The main body of a 6 inch hose coupler: it joins a pipe to a plug-in adapter and carries two locking arms. Heights are from the threaded end, radii from the axis.

- Pipe: male 6-8 NPT, screwed in 30.7 mm.
- Gasket 152.4 x 179.4 x 6.35 mm, seated at height 40. It must not fall out.
- Adapter 175.9 mm outside, pushed in from the top onto the gasket.
- Two pivot pins, 11 x 48 mm, opposite each other at radius 97.5, height 76, square to the axis.
- Arms 16 mm wide; their cams reach the adapter through the wall, up to 18.6 mm from the pivot. Shut, an arm rests at radius 104, height 54.4, on a face 43° off the axis. Raised 120°, it stops on a face through radius 90, height 89, rising outward at 30°.
- A 2 mm locking wire crosses each arm at radius 111, height 77.
- Each pin pulls with 21 kN on test, outward and 49° upward; water at 10.3 bar.
- Outdoors, sewage and diesel. At most 2 kg. 5,000 a year.

At about 0.5 litre, only a light alloy stays under 2 kg. I choose A356, gravity die cast and hardened to T6; as cast it would yield at the window corners. Even in T6 they may yield locally at 21 kN, so a water test must prove them.

- **Die:** two halves open sideways, so lugs, windows and slanted ribs all draw that way.
- **Bands:** 198 mm across, above and below the windows, they carry the pin loads round. The wall between is 5.7 mm, with six ribs.
- **Lugs:** 15 mm thick each side of an 18 mm window. Their top edge is nearly square to the pull, with 10 mm of metal over the hole.
- **Drilling:** the sunk panel beside the lugs lets the pin drill pass without cutting the wall.
- **Sill:** 23 mm wide, it ties the lugs and stops the shut arm.
- **Turned inside:** bore 176.6 mm; recess 179.6 mm, which overlaps the gasket by 1.4 mm a side; 31 mm of thread with a 5 mm relief.
- **Outside the thread:** ten flats, 177 mm across, for the wrench.
- **Ears:** 4 mm holes take the locking wire.

The part in FreeCAD (millimetres):

```python
"""Body."""

import FreeCAD as App
import Part
from FreeCAD import Vector
from math import atan, cos, degrees, hypot, radians, sin, tan

LENGTH, RIM_SKIM = 100, 0.5  # facing the rim takes the skim off its cast round
BAND_R, WAIST_R = 99, 94
BAND_FOOT, SHOULDER_Z, SHOULDER_ANGLE = 42.5, 36.5, 20
PANEL_TOP, PANEL_TOP_SLOPE = 91.5, 6
PANEL_FOOT, PANEL_FOOT_SLOPE = 52, 3
RIB_W, SEAM_W, SEAM_H = 9, 2, 0.3  # the middle ribs carry the die's seam
RIB_X, RIB_Y = 71, 73  # the four slanted ribs are the corners of a rectangle, so they leave the die sideways
FLATS, ACROSS_FLATS, CORNER_R = 10, 177, 91
FOOT_R, FOOT_ANGLE = 89, 30
DRAFT, CAST_FILLET, CAST_ROUND = 2, 2.5, 1.5
PIVOT_X, PIVOT_Z, PIVOT_D = 97.5, 76, 11
LUG_W, LUG_ROOT = 48, 89
LUG_TIP, LUG_TIP_R = (119.5, 78.5), 5
LUG_TOP_ANGLE, LUG_FOOT_ANGLE = 39, 49
EAR_W, EAR_AT, EAR_R = 34, (121.5, 78.5), 14
CLIP_HOLE_AT, CLIP_HOLE_D = (111, 77), 4
WINDOW_W, WINDOW_FLOOR, WINDOW_DRAFT, WINDOW_R = 18, 56, 1, 3
STOP_W, STOP_TIP, STOP_ANGLE = 23, (104, 54), 42  # the sill that ties both lugs together, and that the shut arm's neck lies on
PLAN_FROM, PLAN_TO = 80, 130  # from inside the bore to beyond the lugs
BORE_D, MOUTH_CHAMFER = 176.6, 2  # takes the 175.9 adapter of A-A-59326, size 6
SEAT_Z, RECESS_D, RECESS_H = 40, 179.6, 6.6
PASSAGE_D, RELIEF_D, RELIEF_W = 152.4, 166.5, 5
PITCH_D, THREAD_PITCH, THREAD_TAPER = 165.25, 3.175, 1 / 16
THREAD_H, THREAD_FLAT, THREAD_ANGLE = 0.8 * THREAD_PITCH, 0.12, 60
THREAD_L, THREAD_MOUTH_D = 31, 168.5  # hand tight and two turns of the wrench
THREAD_START, THREAD_TURNS = 45, [(k - 0.5) * THREAD_PITCH for k in range(11)]  # the angle and heights at which the turns start
HEEL_X = 15
FLANGE_X = 19.5
THROAT_ANGLE = 43
THROAT_Y = -35.5
SWING = 120

ORIGIN, X_AXIS, Z_AXIS = Vector(0, 0, 0), Vector(1, 0, 0), Vector(0, 0, 1)


def polar(r, angle):
    return Vector(r * cos(radians(angle)), r * sin(radians(angle)), 0)


def slope(angle):
    return tan(radians(angle))


def radius(point):
    return hypot(point.x, point.y)


def root_r(z):
    """Radius of the thread's root at that height."""
    return (PITCH_D + THREAD_H - z * THREAD_TAPER) / 2


def crest_r(z):
    return root_r(z) - THREAD_H


def middle(edge):
    return edge.valueAt((edge.FirstParameter + edge.LastParameter) / 2)


def polygon_face(points):
    return Part.Face(Part.makePolygon(points + points[:1]))


def across(half_width, points):
    """Side view, extruded by twice the half width."""
    face = polygon_face([Vector(x, half_width, z) for x, z in points])
    return face.extrude(Vector(0, -2 * half_width, 0))


def rod(half_width, x, z, r):
    """Cylinder across the body, as long as twice the half width."""
    cylinder = Part.makeCylinder(r, 2 * half_width)
    cylinder.Placement = App.Placement(Vector(x, half_width, z), App.Rotation(X_AXIS, 90))
    return cylinder


def wedge(width, draft, height=LENGTH):
    """Plan of a pair of lugs or a window: so wide at the pivot, and narrower outward by the draft."""
    ends = [(x, width / 2 - (x - PIVOT_X) * slope(draft)) for x in (PLAN_FROM, PLAN_TO)]
    plan = [(x, -y) for x, y in ends] + ends[::-1]
    return polygon_face([Vector(x, y, 0) for x, y in plan]).extrude(Vector(0, 0, height))


def twice(part):
    """The part on both sides of the body."""
    return Part.makeCompound([part, part.rotated(ORIGIN, Z_AXIS, 180)])


def new_edges(body, *parts):
    """The edges of the body along which its parts meet."""
    old = Part.makeCompound([e for part in parts for e in part.Edges if not e.Degenerated])
    return [
        e for e in body.Edges
        if not e.Degenerated and Part.Vertex(middle(e)).distToShape(old)[0] > 0.001
    ]


def panels():
    """The three sunk panels of one half of the body, between bands and ribs."""
    out = BAND_R + 2
    past = (out - WAIST_R) / (BAND_R - WAIST_R)
    top, foot = PANEL_TOP - PANEL_TOP_SLOPE, PANEL_FOOT + PANEL_FOOT_SLOPE
    root = RIB_Y + RIB_X * slope(DRAFT)
    slanted_ribs = polygon_face([
        Vector(0, root, 0),
        Vector(-RIB_X, RIB_Y, 0),
        Vector(-RIB_X, -RIB_Y, 0),
        Vector(0, -root, 0),
    ]).extrude(Vector(0, 0, LENGTH))
    middle_ribs = Part.makeBox(
        RIB_W, 2 * out + RIB_W, LENGTH, Vector(-RIB_W / 2, -out - RIB_W / 2, 0)
    )
    ring = polygon_face([
        Vector(0, WAIST_R, foot),
        Vector(0, out, foot - past * PANEL_FOOT_SLOPE),
        Vector(0, out, top + past * PANEL_TOP_SLOPE),
        Vector(0, WAIST_R, top),
    ]).revolve(ORIGIN, Z_AXIS, 180)
    sunk = ring.cut([slanted_ribs, middle_ribs])
    edges = [e for e in sunk.Edges if min(radius(v.Point) for v in e.Vertexes) < BAND_R]
    return sunk.makeFillet(CAST_FILLET, edges)


def lugs():
    """One pair of lugs, before the window parts them."""
    x, z = LUG_TIP
    # the step down to the ears
    step = rod(LUG_W, *EAR_AT, EAR_R).cut(wedge(EAR_W, DRAFT))
    lug = across(LUG_W, [
        (LUG_ROOT, z - (x - LUG_ROOT) * slope(LUG_FOOT_ANGLE)),
        LUG_TIP,
        (LUG_ROOT, z + (x - LUG_ROOT) * slope(LUG_TOP_ANGLE)),
    ])
    lug = lug.makeFillet(LUG_TIP_R, [e for e in lug.Edges if middle(e).x > x - 0.01])
    lug = lug.common(wedge(LUG_W, DRAFT, LENGTH - 1)).cut(step)
    edges = [e for e in lug.Edges if middle(e).x > WAIST_R and abs(middle(e).y) > 1]
    return lug.makeFillet(CAST_ROUND, edges)


def stop_pad():
    """Under the window, whose floor and lower slope trim its top"""
    x, z = STOP_TIP
    pad = across(STOP_W, [
        (LUG_ROOT, z - (x - LUG_ROOT) * slope(STOP_ANGLE)),
        STOP_TIP,
        (x, PIVOT_Z),
        (LUG_ROOT, PIVOT_Z),
    ]).common(wedge(STOP_W, DRAFT))
    edges = [e for e in pad.Edges if middle(e).x > LUG_ROOT + 1 and middle(e).z < PIVOT_Z - 1]
    return pad.makeFillet(CAST_ROUND, edges)


def window():
    """The cam's room. The arm's neck stops on its lower slope when shut, and the heel on its roof when raised"""
    pivot = Vector(PIVOT_X, PIVOT_Z, 0)
    throat = pivot + Vector(FLANGE_X, THROAT_Y, 0)
    heel = pivot + polar(HEEL_X, SWING)
    lower = [(throat.x - (z - throat.y) * slope(THROAT_ANGLE), z) for z in (WINDOW_FLOOR, BAND_FOOT)]
    roof = [(x, heel.y + (x - heel.x) * slope(SWING - 90)) for x in (PLAN_TO, PLAN_FROM)]
    rise = (PIVOT_X - PLAN_FROM) * slope(WINDOW_DRAFT)
    room = across(
        WINDOW_W, [(PLAN_FROM, WINDOW_FLOOR + rise), *lower, (PLAN_TO, BAND_FOOT), *roof]
    ).common(wedge(WINDOW_W, -WINDOW_DRAFT, 2 * LENGTH))
    edges = [
        e for e in room.Edges
        if abs(middle(e).y) > 1
        and PLAN_FROM + 1 < middle(e).x < PLAN_TO - 1
        and middle(e).z > BAND_FOOT + 1
    ]
    return room.makeFillet(WINDOW_R, edges)


def band_round(z, angles):
    """Three points of a round on the band's profile, whose centre is at that height."""
    points = [polar(CAST_FILLET, angle) for angle in angles]
    return [Vector(0, BAND_R - CAST_FILLET + p.x, z + p.y) for p in points]


def body_outside():
    """The body as the two side halves of the die form it, still solid."""
    shoulder = BAND_R - (BAND_FOOT - SHOULDER_Z)
    axis_foot = Vector(0, 0, SHOULDER_Z - shoulder * slope(SHOULDER_ANGLE))
    axis_top = Vector(0, 0, LENGTH + RIM_SKIM)
    # the band's foot slopes at 45 degrees
    foot = band_round(BAND_FOOT + CAST_FILLET * slope(22.5), (-45, -22.5, 0))
    rim = band_round(LENGTH + RIM_SKIM - CAST_FILLET, (0, 45, 90))
    profile = Part.Wire([
        Part.makePolygon([axis_top, axis_foot, Vector(0, shoulder, SHOULDER_Z), foot[0]]),
        Part.Arc(*foot).toShape(),
        Part.makePolygon([foot[2], rim[0]]),
        Part.Arc(*rim).toShape(),
        Part.makePolygon([rim[2], axis_top]),
    ])
    blank = Part.Face(profile).revolve(ORIGIN, Z_AXIS, 360)

    sunk = twice(panels())
    body = blank.cut(sunk)
    edges = [e for e in new_edges(body, blank, sunk) if radius(middle(e)) > BAND_R - 0.01]
    body = body.makeFillet(CAST_ROUND, edges)

    corner = ACROSS_FLATS / 2 / cos(radians(180 / FLATS))
    flats = (
        polygon_face([polar(corner, 90 + k * 360 / FLATS) for k in range(FLATS)])
        .extrude(Vector(0, 0, BAND_FOOT))
        .common(Part.makeCylinder(CORNER_R, BAND_FOOT))
    )
    for part in (flats, twice(lugs()), twice(stop_pad())):
        joined = body.fuse(part)
        body = joined.makeFillet(CAST_ROUND, new_edges(joined, body, part))

    seam = []
    for y in (BAND_R - SEAM_H, SEAM_H - BAND_R):
        ellipse = Part.Ellipse(Vector(0, y, BAND_FOOT + CAST_FILLET), SEAM_W / 2, 2 * SEAM_H)
        face = Part.Face(Part.Wire([ellipse.toShape()]))
        seam.append(face.extrude(Vector(0, 0, LENGTH - BAND_FOOT - 3 * CAST_FILLET)))
    return body.cut(twice(window())).fuse(seam)


def thread_groove():
    """The groove of the pipe thread, along a right-handed helix that narrows toward the seat."""
    cone, depth = atan(THREAD_TAPER / 2), THREAD_H + 0.07
    root, mouth = THREAD_FLAT / 2, THREAD_FLAT / 2 + depth * slope(THREAD_ANGLE / 2)
    pitch = THREAD_PITCH / cos(cone)  # along the cone
    # a helix can only widen, so each turn runs down from its narrow end
    tops = [z + THREAD_PITCH for z in reversed(THREAD_TURNS)]
    helix = Part.Wire([
        Part.makeHelix(pitch, pitch, root_r(z), degrees(cone))
        .Edges[0]
        .rotated(ORIGIN, X_AXIS, 180)
        .translated(Vector(0, 0, z))
        for z in tops
    ])
    profile = [(0, -root), (0, root), (-depth, mouth), (-depth, -mouth), (0, -root)]
    profile = Part.makePolygon([Vector(root_r(tops[0]) + x, 0, tops[0] + z) for x, z in profile])
    return helix.makePipeShell([profile], True, True).rotated(ORIGIN, Z_AXIS, THREAD_START)


bore, recess, passage, relief, mouth = (d / 2 for d in (BORE_D, RECESS_D, PASSAGE_D, RELIEF_D, THREAD_MOUTH_D))
lead_in = mouth - crest_r(0)

# all that the lathe takes away
turned = [
    polygon_face([Vector(x, 0, z) for x, z in points]).revolve(ORIGIN, Z_AXIS, 360)
    for points in (
        [
            (0, 0), (mouth, 0), (crest_r(lead_in), lead_in), (crest_r(THREAD_L), THREAD_L),
            (relief, THREAD_L), (relief, THREAD_L + RELIEF_W), (passage, THREAD_L + RELIEF_W), (passage, SEAT_Z),
            (recess, SEAT_Z), (recess, SEAT_Z + RECESS_H), (bore, SEAT_Z + RECESS_H),
            (bore, LENGTH - MOUTH_CHAMFER), (bore + MOUTH_CHAMFER, LENGTH), (BAND_R, LENGTH),
            (BAND_R, LENGTH + 1), (0, LENGTH + 1),
        ],
        [(FOOT_R, 0), (BAND_R, 0), (BAND_R, (BAND_R - FOOT_R) * slope(FOOT_ANGLE))],
    )
]
body = body_outside().cut(turned)

for (x, z), d in (((PIVOT_X, PIVOT_Z), PIVOT_D), (CLIP_HOLE_AT, CLIP_HOLE_D)):
    body = body.cut(twice(rod(LUG_W, x, z, d / 2)))

result = body.cut(thread_groove())
Part.show(result)
```
